- Crosspiece by which a worker drags a loaded scrap tray out from under a laser cutter.
- It is fixed permanently, by its own middle, across the square-cut end of a steel pull bar, a tube of 22 outside.
- Both hands pull, in work gloves, one on each side of the bar: up to 300 N each.
- When dropped, it lies on a concrete floor beside the machine, among dust and slag, and people step on it now and then.
- The pull bar is cut from stock tube in the same shop, and both get the same paint.
- 800 wanted per year.

A gloved hand needs about 100 mm, and there is one on each side of a 22 mm bar. A length of 250 leaves 114 a side. For the section I use the same stock as the bar, S235 tube of 22 with a 2 mm wall: it is comfortable to hold, is on the saw already and welds to its own kind. The bar's end can't stay square, though: it would only touch the grip's round side, and leave gaps of up to 11 mm above and below. So I ask the bar's designer to cut the bar 11 mm longer and to cope its end to a radius of 11, with the cope's axis level. The grip then lies in the cope, is welded to the bar all round, and stays where it is. It needs no cut of its own for this, but it mustn't be welded to a bar that is still square.

Each hand pulls with 300 N about 68 mm from the middle, which makes 20.4 N·m. The tube's section modulus is π x (22⁴ - 18⁴) / (32 x 22) = 577 mm³, so the stress is 35 N/mm². That leaves enough for a boot.

A bent loop or a moulded handle would be kinder to the hand, but it would need another process or a fixing that slag and boots would soon spoil. So it stays a straight sawn length without holes, welded on and painted.

CAD program (CadQuery, mm):

```python
"""Drawbar grip."""

import cadquery as cq

BAR_D = 22
BAR_WALL = 2
GRIP_L = 250

result = (
    cq.Workplane("XZ")
    .circle(BAR_D / 2)
    .circle(BAR_D / 2 - BAR_WALL)
    .extrude(GRIP_L / 2, both=True)
)
```
